Please design the top half of a quadcopter's X-shaped body, 100,000 a year. Heights are above the floor; x and y run from the craft's middle, nose at -y.

The lower shell meets it at z = 77: 164 mm across the pods (radius 16), 61.6 at the waist. It has an inner lip 0.9 high, set 0.6 in from the skin. Screws of 1.7 mm come up from tubes ending at z = 75 and reach 79.6. Eight stand 12.4 from the motor axes, 60° either side of the outward diagonal; four stand on the diagonals, 37.5 from the middle.

Motors at (±66, ±66) are already fitted. Their 19 mm bells must pass through, and then start at z = 91. Each pod's tip needs a guard opening 12 wide, up to z = 82.5.

A sensor head, oval 26 x 33.4 with grips 28 across and 11 long, sits at z = 94. It's open below and hollow up to z = 101.2, inside a 1.1 wall. Its hooks, 5 wide in front and 7.5 behind, grip a 1.1 floor at y = ±8.5. Its socket is 7.5 x 3, central. A 4.6 mm button stands at y = 21.6, the top of its flange at z = 87.

The shell drops over finished motors and carries no wires, so everything has to draw along z. I mould it in ABS with 1.1 mm walls and 1.5° of draft on the skin.

The motor openings are 20.4 mm, which leaves 0.7 round a passing bell. Their collars stop at z = 90.5, half a millimetre under the bells. Twelve bosses, 3.8 across at the tip, come down to z = 75 with pilots 6 mm deep. Ribs tie the eight in the pods to the wall.

The head sits in a pocket whose floor is the 1.1 mm its hooks need. The slots are 5.8 and 8.3 wide, so the 7.5 hook can't enter the front one and the head fits one way. The socket's window has a lead-in below, as has the button's sleeve, because both find their parts blind when the shell comes down. The sprue lands on a small post in the pocket, where the head hides its mark.

The part in FreeCAD (millimetres):

```python
"""Upper shell."""

import math
import FreeCAD as App
import Part
from FreeCAD import Vector

MOTOR_SPACING = 132
ARM = MOTOR_SPACING / math.sqrt(2)  # from the middle to a motor
SEAM, SEAM_GAP = 77, 0.1
WALL, DRAFT = 1.1, 1.5
LIP, LIP_H = 0.5, 0.9  # stepped lip of the seam
EMBED = 0.3  # bosses and ribs end this far under the skin
WAIST, POD_R, BELLY_Z = 30.8, 16, 50
WAIST_S = WAIST / math.sqrt(2)
RIM = [(WAIST_S, WAIST_S), (28, 16.9), (38, 12.1), (52, 8.5), (66, 7), (76, 10.3), (85, 14.2), (ARM, POD_R)]
CROWN = [(0, 97), (20, 95.7), (35, 93), (50, 90.3), (65, 86.6), (76, 85), (88, 87.8), (ARM, 88.2)]
KEEL = [(0, 60), (30, 60), (45, 61.5), (60, 65.5), (71, 67), (88, 62.5), (ARM, 62)]
CROWN_FULL = [(0, 1.7), (30, 1.7), (60, 2), (ARM, 2.3)]
KEEL_FULL = [(0, 3), (60, 3), (ARM, 2.5)]
BELLY = [(0, 1), (11, 1), (30, 0), (2 * ARM, 0)]  # share of the battery bulge, by the distance from the middle plane
COLLAR_D, COLLAR_BORE, COLLAR_Z = 22.6, 20.4, (84, 90.5)
COLLAR_FLARE, FLARE_TOP = 1.45, 88.6  # the collar flows into the pod
GUARD_W = 12
GUARD_TOP = 82.5
POD_SCREW_R, POD_SCREW_ANGLE, ARM_SCREW_R = 12.4, 60, 37.5
BOSS_D = 3.8
PILOT_D = 1.35
BOSS_Z = 75
PILOT_DEPTH = 6
BASE_Z = 94
BASE_SIZE = (26, 33.4)
GRIP_L, GRIP_X = 11, (14, 12.8)  # a finger pad on each side of the base: its length, and its face at foot and top
HOOK_Y = 8.5
HOOK_WIDTHS = {-1: 5, 1: 7.5}
HEAD_PORT = (8.2, 3.8)
GATE_POST = (8.5, 0, 96.8)
BUTTON_Y = 21.6
BUTTON_D = 4.6
SLEEVE_Z = 87.5
LEAD_IN = 0.6


def tan(degrees):
    return math.tan(math.radians(degrees))


def curve(rows, x, first=0.0):
    """The size at x on a smooth curve through rows (x, size), which starts with the slope first, ends level and never overshoots."""
    rates = [(b[1] - a[1]) / (b[0] - a[0]) for a, b in zip(rows, rows[1:])]
    slopes = [first, *(2 * p * q / (p + q) if p * q > 0 else 0 for p, q in zip(rates, rates[1:])), 0]
    k = min(max(sum(row[0] <= x for row in rows) - 1, 0), len(rates) - 1)
    (x0, a), (x1, b) = rows[k:k + 2]
    h, t = x1 - x0, min((x - x0) / (x1 - x0), 1)
    return (1 + 2 * t) * (1 - t) ** 2 * a + t * (1 - t) ** 2 * h * slopes[k] + t * t * (3 - 2 * t) * b + t * t * (t - 1) * h * slopes[k + 1]


def post(d, root, tip, draft=0.7):
    """A round boss or core pin along z: d across at its tip, drafted toward its root."""
    length = abs(tip - root)
    return Part.makeCone(d / 2 + length * tan(draft), d / 2, length, Vector(0, 0, root), Vector(0, 0, tip - root))


def joined(arcs):
    """A closed wire of arcs and the straight lines between them."""
    edges = []
    for a, b in zip(arcs, arcs[1:] + arcs[:1]):
        edges += [a, Part.makeLine(a.valueAt(a.LastParameter), b.valueAt(b.FirstParameter))]
    return Part.Wire(edges)


def outline(w, l, r=0.0, z=0.0):
    """A rectangle at height z, with round corners of radius r."""
    corners = [(1, 1), (-1, 1), (-1, -1), (1, -1)]
    if not r:
        points = [Vector(x * w / 2, y * l / 2, z) for x, y in corners]
        return Part.makePolygon(points + points[:1])
    return joined([Part.makeCircle(r, Vector(x * (w / 2 - r), y * (l / 2 - r), z), Vector(0, 0, 1), 90 * k, 90 * k + 90)
                   for k, (x, y) in enumerate(corners)])


def block(w, l, root, tip, r=0.0, draft=0.7, at=(0, 0)):
    """A rib, pad or pocket along z: w by l at its tip, drafted toward its root."""
    grow = abs(tip - root) * tan(draft)
    solid = Part.makeLoft([outline(w + 2 * grow, l + 2 * grow, r and r + grow, root), outline(w, l, r, tip)], True, True)
    return solid.translated(Vector(at[0], at[1], 0))


def oval(size, z, more=0.0):
    """An outline with half-round ends, long along y."""
    r, y = size[0] / 2 + more, (size[1] - size[0]) / 2
    return joined([Part.makeCircle(r, Vector(0, y, z), Vector(0, 0, 1), 0, 180),
                   Part.makeCircle(r, Vector(0, -y, z), Vector(0, 0, 1), 180, 360)])


def funnel(w, l, mouth, throat, r=0.0):
    """The lead-in of an opening w by l along z: it widens at 45 degrees from its throat to its mouth."""
    return block(w, l, mouth, throat, r, 45)


def turned(angle):
    return App.Placement(Vector(0, 0, 0), App.Rotation(Vector(0, 0, 1), angle))


def moved(x):
    return App.Placement(Vector(x, 0, 0), App.Rotation())


def placed(shape, places):
    return [shape.transformed(place.toMatrix()) for place in places]


ARMS = [turned(angle) for angle in (225, 315, 135, 45)]  # x runs out along the arm
PODS = [arm * moved(ARM) for arm in ARMS]
POD_SCREWS = [pod * turned(side * POD_SCREW_ANGLE) * moved(POD_SCREW_R) for pod in PODS for side in (-1, 1)]
ARM_SCREWS = [arm * moved(ARM_SCREW_R) for arm in ARMS]
SHELL_SCREWS = POD_SCREWS + ARM_SCREWS


def on_arm(along, across, z):
    return Vector((along - across) / math.sqrt(2), (along + across) / math.sqrt(2), z)


def skin_point(s, turn, up):
    """A point of the arm toward +x and +y at station s: turn runs from one rim (0) over the ridge (90) to the other (180); up is 1 for the crown, -1 for the keel.
    Toward the middle the sections fold into a V, so that the first lies in the craft's two planes of symmetry."""
    half = curve(RIM, s, -1)
    ridge = s - WAIST_S * max(1 - (s - WAIST_S) / 40, 0) ** 2
    out = math.cos(math.radians(turn))
    along, across = ridge + (s - ridge) * abs(out), half * out
    r = math.hypot(along, across)
    if up > 0:
        level, full = curve(CROWN, r), curve(CROWN_FULL, r)
    else:
        bulge = curve(BELLY, abs(on_arm(along, across, 0).x))
        level, full = curve(KEEL, r) * (1 - bulge) + BELLY_Z * bulge, curve(KEEL_FULL, r)
    rise = (level - SEAM) * max(round(1 - (out * along / s) ** 2, 14), 0) ** (1 / full)
    lean = 1 - tan(DRAFT) * abs(rise) / math.hypot(s - ridge, half)
    return on_arm(ridge + (along - ridge) * lean, across * lean, SEAM + rise)


def under_skin(s, turn, up, depth):
    """The point that lies depth under that one."""
    ahead = skin_point(s + 0.5, turn, up) - skin_point(s - 0.5, turn, up)
    over = skin_point(s, turn + 0.1, up) - skin_point(s, turn - 0.1, up) if 0.1 < turn < 179.9 else Vector(0, 0, up if turn < 90 else -up)
    inward = ahead.cross(over)
    inward.normalize()
    inward = inward * up
    if s == ARM:
        inward = inward - on_arm(1, 0, 0) * inward.dot(on_arm(1, 0, 0))
    if s == WAIST_S:
        inward = Vector(inward.x * (turn > 90), inward.y * (turn < 90), inward.z)
    inward.normalize()
    return skin_point(s, turn, up) + inward * depth


def flank(s, side, up, depth, start=0.0, lift=0.0):
    """Half a section, from the rim to the ridge; its points crowd where a full section turns fast."""
    crowd = curve(CROWN_FULL if up > 0 else KEEL_FULL, s) / 2
    turns = [start + (90 - start) * (k / 14) ** crowd for k in range(15)]
    points = [under_skin(s, 90 - side * (90 - turn), up, depth) + Vector(0, 0, lift) for turn in turns]
    spline = Part.BSplineCurve()
    spline.interpolate(Points=points, Parameters=[float(k) for k in range(15)])
    return spline.toShape()


def wall_section(s, side):
    """Half a section of the shell's wall: the skin, the step of the seam and the inside."""
    def rim(depth, height):
        return under_skin(s, 90 - 90 * side, 1, depth) + Vector(0, 0, height)

    start = next(k / 10 for k in range(2, 300) if under_skin(s, k / 10, 1, WALL).z > SEAM + LIP_H)
    outer, inner = flank(s, side, 1, 0, lift=SEAM_GAP), flank(s, side, 1, WALL, start, SEAM_GAP)
    steps = [outer.valueAt(outer.FirstParameter), rim(LIP, SEAM_GAP), rim(LIP, LIP_H + SEAM_GAP), inner.valueAt(inner.FirstParameter)]
    return [outer, *(Part.makeLine(a, b) for a, b in zip(steps, steps[1:])), inner]


def hull_section(s, side):
    return [flank(s, side, 1, EMBED), flank(s, side, -1, EMBED)]


def cross_of(section):
    """One arm lofted through its sections and closed by half a turn round the motor, then mirrored into four."""
    stations = [WAIST_S + (ARM - WAIST_S) * (k / 26) ** 1.2 for k in range(26)] + [ARM]
    arm = Part.makeLoft([Part.Wire(section(s, 1) + section(s, -1)) for s in stations], False, False, False, 8).Faces
    arm += [edge.revolve(on_arm(ARM, 0, 0), Vector(0, 0, 1), 180) for edge in section(ARM, -1)]
    rear = arm + [face.mirror(Vector(0, 0, 0), Vector(1, 0, 0)) for face in arm]
    skin = Part.makeCompound(rear + [face.mirror(Vector(0, 0, 0), Vector(0, 1, 0)) for face in rear])
    skin.sewShape()
    return Part.makeSolid(skin.Shells[0])


def trimmed(shapes, hull):
    """What lies of the shapes inside the hull."""
    return shapes[0].fuse(shapes[1:]).common(hull).Solids


def guard_socket():
    return block(10, GUARD_W, SEAM - 1, GUARD_TOP, draft=3, at=(POD_R, 0))


def collar():
    """The ring round a motor, flared toward the pod."""
    (low, high), r = COLLAR_Z, COLLAR_D / 2
    points = [Vector(x, 0, z) for x, z in [(r + COLLAR_FLARE, low), (0, low), (0, high), (r - 0.3, high), (r, high - 0.3), (r + 0.05, FLARE_TOP)]]
    # the flare goes on smoothly from the last line
    tangent, chord = points[-1] - points[-2], points[0] - points[-1]
    way = tangent * (1 / tangent.Length) + chord * (1 / chord.Length)
    middle = points[-1] + way * (chord.Length / way.Length ** 2)
    edges = [Part.makeLine(a, b) for a, b in zip(points, points[1:])]
    edges.append(Part.Arc(points[-1], middle, points[0]).toShape())
    return Part.Face(Part.Wire(edges)).revolve(Vector(0, 0, 0), Vector(0, 0, 1), 360)


def port_outline(root, tip, more, draft=2):
    """The head's oval with its two finger pads, more all round, between two heights."""
    pads = block(2 * (GRIP_X[0] + more), GRIP_L + 2 * more, root, tip, 0.5 + more, draft)
    grow = abs(root - tip) * tan(draft)
    base = Part.makeLoft([oval(BASE_SIZE, tip, more), oval(BASE_SIZE, root, more + grow)], True, True)
    return base.fuse(pads).removeSplitter()


def make_upper_shell():
    pocket_floor = BASE_Z - WALL
    button = Vector(0, BUTTON_Y, 0)
    # the solid body, just under its skin, which trims what stands in the shell
    hull = cross_of(hull_section)
    shell = cross_of(wall_section)
    # screw bosses, those in the pods tied to the wall; the cup under the head; the button's sleeve
    shell = shell.fuse(trimmed([*placed(post(BOSS_D, 100, BOSS_Z), SHELL_SCREWS),
                                *placed(block(4, 2.4, 90, SEAM + LIP_H + 0.4, at=(2, 0)), POD_SCREWS),
                                port_outline(pocket_floor + 6, pocket_floor, WALL),
                                post(BUTTON_D + 2.6, 100, SLEEVE_Z).translated(button)], hull))
    # collars round the motors
    low, high = COLLAR_Z
    shell = shell.fuse(Part.makeCompound(placed(collar(), PODS)).cut(hull).Solids + placed(post(COLLAR_D - 0.2, FLARE_TOP, low), PODS))
    shell = shell.cut(placed(post(COLLAR_BORE, high + 1, low - 0.5), PODS) + placed(guard_socket(), PODS))
    # the head's port: a pocket with slots for its hooks and a window for its socket
    shell = shell.cut(port_outline(BASE_Z + 6, BASE_Z, 0.15))
    openings = [Part.Face(outline(*HEAD_PORT, 0.6, BASE_Z + 0.5)).extrude(Vector(0, 0, -WALL - 1))]
    for end, width in HOOK_WIDTHS.items():
        corner = Vector(-(width + 0.8) / 2, end * (HOOK_Y - 1.15) - 2.5 / 2, BASE_Z + 0.5 - WALL - 1)
        openings.append(Part.makeBox(width + 0.8, 2.5, WALL + 1, corner))
    shell = shell.cut(openings)
    shell = shell.cut([funnel(*HEAD_PORT, pocket_floor - 0.1, pocket_floor + 0.45, 0.6),
                       post(BUTTON_D + 0.3, SLEEVE_Z - 0.1, SLEEVE_Z + LEAD_IN, 45).translated(button)])
    shell = shell.fuse(post(3, BASE_Z - 0.5, GATE_POST[2], 2).translated(Vector(GATE_POST[0], GATE_POST[1], 0)))
    return shell.cut([post(BUTTON_D + 0.4, 100, SLEEVE_Z - 0.5).translated(button),
                      *placed(post(PILOT_D - 0.05, BOSS_Z - 0.1, BOSS_Z + PILOT_DEPTH, 0.55), SHELL_SCREWS)])


result = make_upper_shell()
Part.show(result)
```
